- Needed: a guard that stops boxes from being pushed off the back of a rack shelf, 75 mm above it.
- It runs between two hollow posts, 25 mm square with 1.5 mm walls. Their facing sides are 1,150 mm apart. The posts can be drilled to suit, on their centrelines.
- It goes in after the rack's frame has been welded shut, so the posts can't be spread.
- A push of 20 N may come anywhere along it. It must not stay bent.
- Cleanroom air and isopropanol wipes; no ledges or open ends.
- 800 a year.

A round bar sheds liquid and wipes clean. In 304, 6 mm is enough: with welded ends, a push strains the bar most a third of the way along, at the nearer weld. There 20 N gives 20 × 1,150 × 4 / 27 / 21.2 = 161 MPa, against about 205 MPa at yield. A 5 mm bar would reach 278 MPa and stay bent. The 6 mm bar does spring back about 13 mm under that push at mid-span, which a guard can accept.

The closed frame decides the length. The bar is fed in from outside, through both walls of the left post, until its tip enters the right one. That takes 25 + 1,150 + 4 = 1,179 mm, which leaves the left end flush with the post's outer face, ready to weld and dress.

Drawn bar comes at this diameter, so it is only sawn.

The model, in CadQuery:

```python
"""Rear rod, drawn upright along z and centred on the origin; in the rack it lies level."""

import cadquery as cq

LENGTH = 1200
TUBE = 25
ROD_D = 6
ROD_SEAT = 4
SPAN_X = LENGTH - 2 * TUBE
length = TUBE + SPAN_X + ROD_SEAT

result = cq.Workplane("XY").circle(ROD_D / 2).extrude(length / 2, both=True)
```
